This part is the whole load-carrying body of a one-unit rack shelf, held by the two front posts only. We need 4,000 a year.

Measure from the posts' front faces, the rack's centre line and the front panel's lower edge, which lies 0.4 mm above the unit's lower boundary. The front is 482.6 x 43.65 mm. M6 screws enter at 232.55 mm either side of centre, 5.95 and 37.7 mm up. Behind the posts' faces the body passes a 450 mm opening and ends within 300 mm.

It carries 10 kg, evenly spread, plus 250 N sideways at deck level, without lasting set. Equipment 210 mm deep and 30 mm tall slides on from the front, stays within the unit, and must not slide off the sides or back. At least 15% of the deck is open to air. The sides also take cage nuts for 9.5 mm squares. Indoor use, black, 1.6 kg at most.

The load tips the body out of the rack, so the ears use the full 43.65 mm: the lower screws then pull over a 37.7 mm lever. The deck's underside sits 7.5 mm up, which lets the front lip fold down out of the equipment's way and leaves 34.5 mm above.

One sheet of 1.6 mm S355MC, the cold-forming grade, makes it all, punched on a turret, folded on a press brake and powder coated; 4,000 a year would not repay a dedicated die. The walls are tallest at the ears, where the moment peaks, and taper towards the back. The rear lip, 5.9 mm above the deck, is the back stop.

The sideways push twists the wall where it joins the ear. The bend relief there is therefore 9 mm wide with round ends, not a slit with a tight root. I expect its edge to be the most stressed spot, and it needs a load test.

The 160 slanted vents open about 19% of the deck. Four 9.5 mm squares in each wall are for the cage nuts; the coat narrows them slightly, so the fit needs a test.

The model, in CadQuery:

```python
"""Shelf. Y = 0 is the ears' front face, 1.6 mm ahead of the posts' front faces; Y runs to the back."""

import cadquery as cq

T = 1.6  # 16 gauge: the ear roots reach half of yield at the rated load, just under yield with the side load
BEND_R = 2  # inside all six bends; a tighter one raises the stress at the reliefs
PANEL_W, PANEL_H = 482.6, 43.65
RACK_HOLES_X, RACK_HOLES_Z = 465.1, 31.75
MOUNT_L, MOUNT_W = 11.5, 7
EAR_R = 3
FOOT_L = 6.5
WIDTH, DEPTH = 443, 250
DECK_Z = 7.5  # the deck's underside, above the ears' lower edge
FRONT_LIP_L, FRONT_LIP_H = 416, 9
REAR_LIP_L, REAR_LIP_H = 430, 7.5
NOTCH_R = 1.5  # root of the four corner notches
DECK_FRONT = FOOT_L + 2 * NOTCH_R
DECK_REAR = 244.5
RELIEF_W, RELIEF_REACH = 9, 8
RELIEF_Y = FOOT_L + RELIEF_W / 2
TAPER_FROM, TAPER_TO = 82, 198
TAIL_TOP = 29.5
SQUARE, SQUARE_R = 9.5, 0.5  # cage-nut squares, as in the posts of a 19-inch rack
SQUARE_COUNT, SQUARE_PITCH = 4, 25
SQUARE_Y, SQUARE_Z = 198, 19  # middle of the row
VENT_L, VENT_W, VENT_ANGLE = 30, 4.5, 45
VENT_COUNT, VENT_PITCH = 40, 10  # rows are centred
ROW_COUNT, ROW_PITCH = 4, 45
FIRST_ROW = (DECK_FRONT + DECK_REAR - (ROW_COUNT - 1) * ROW_PITCH) / 2
VENT_ROWS = [(FIRST_ROW + i * ROW_PITCH, VENT_ANGLE * (-1) ** i) for i in range(ROW_COUNT)]


def fold(plane, leg_x, leg_y):
    """Section of a right-angle bend, with its outside corner at the origin."""
    r = BEND_R + T
    return (
        cq.Workplane(plane)
        .moveTo(leg_x, 0)
        .lineTo(leg_x, T)
        .lineTo(r, T)
        .tangentArcPoint((T, r), relative=False)
        .lineTo(T, leg_y)
        .lineTo(0, leg_y)
        .lineTo(0, r)
        .tangentArcPoint((r, 0), relative=False)
        .close()
    )


wall_x = WIDTH / 2

# Right half of the deck, with its wall folded up
deck_plane = cq.Plane(origin=(wall_x, DECK_FRONT, DECK_Z), xDir=(-1, 0, 0), normal=(0, 1, 0))
shelf = fold(deck_plane, wall_x, PANEL_H - DECK_Z).extrude(DECK_REAR - DECK_FRONT)

# Ear, folded outward
ear_plane = cq.Plane(origin=(wall_x - T, 0, 0), xDir=(1, 0, 0), normal=(0, 0, 1))
ear = fold(ear_plane, PANEL_W / 2 - wall_x + T, DECK_FRONT).extrude(PANEL_H)
shelf = shelf.union(ear).edges("|Y and >X").fillet(EAR_R)
mounts = (
    cq.Workplane("XZ", origin=(RACK_HOLES_X / 2, 0, PANEL_H / 2))
    .rarray(1, RACK_HOLES_Z, 1, 2)
    .slot2D(MOUNT_L, MOUNT_W)
    .extrude(-T)
)
shelf = shelf.cut(mounts)

# The wall's taper, square holes and bend relief
taper = (
    cq.Workplane("YZ", origin=(wall_x, 0, 0))
    .polyline([(TAPER_FROM, PANEL_H), (TAPER_TO, TAIL_TOP), (DEPTH, TAIL_TOP), (DEPTH, PANEL_H)])
    .close()
    .extrude(-T)
)
squares = (
    cq.Workplane("YZ", origin=(wall_x, SQUARE_Y, SQUARE_Z))
    .rarray(SQUARE_PITCH, 1, SQUARE_COUNT, 1)
    .rect(SQUARE, SQUARE)
    .extrude(-T)
    .edges("|X")
    .fillet(SQUARE_R)
)
wall_relief = (
    cq.Workplane("YZ", origin=(wall_x, RELIEF_Y, 0))
    .slot2D(2 * (DECK_Z + RELIEF_REACH), RELIEF_W, 90)
    .extrude(-T)
)
shelf = shelf.cut(taper).cut(squares).cut(wall_relief)

# The relief runs on through the bend into the deck
deck_relief = (
    cq.Workplane("XY", origin=(wall_x, RELIEF_Y, DECK_Z))
    .slot2D(2 * RELIEF_REACH, RELIEF_W)
    .extrude(T + BEND_R)
)
shelf = shelf.cut(deck_relief)

# Front lip, folded down
front_plane = cq.Plane(origin=(0, 0, DECK_Z + T), xDir=(0, 1, 0), normal=(-1, 0, 0))
shelf = shelf.union(fold(front_plane, DECK_FRONT, FRONT_LIP_H).extrude(-FRONT_LIP_L / 2))
notch_corner = (FRONT_LIP_L / 2, DECK_FRONT, DECK_Z + T / 2)
shelf = shelf.edges("|Z").edges(cq.selectors.NearestToPointSelector(notch_corner)).fillet(NOTCH_R)

# Rear lip, folded up
rear_plane = cq.Plane(origin=(0, DEPTH, DECK_Z), xDir=(0, -1, 0), normal=(-1, 0, 0))
shelf = shelf.union(fold(rear_plane, DEPTH - DECK_REAR, REAR_LIP_H).extrude(-REAR_LIP_L / 2))
notch_corner = (REAR_LIP_L / 2, DECK_REAR, DECK_Z + T / 2)
shelf = shelf.edges("|Z").edges(cq.selectors.NearestToPointSelector(notch_corner)).fillet(NOTCH_R)

shelf = shelf.mirror("YZ", union=True)

# Vents
for y, slant in VENT_ROWS:
    vents = (
        cq.Workplane("XY", origin=(0, y, DECK_Z))
        .rarray(VENT_PITCH, 1, VENT_COUNT, 1)
        .slot2D(VENT_L, VENT_W, slant)
        .extrude(T)
    )
    shelf = shelf.cut(vents)

result = shelf
```
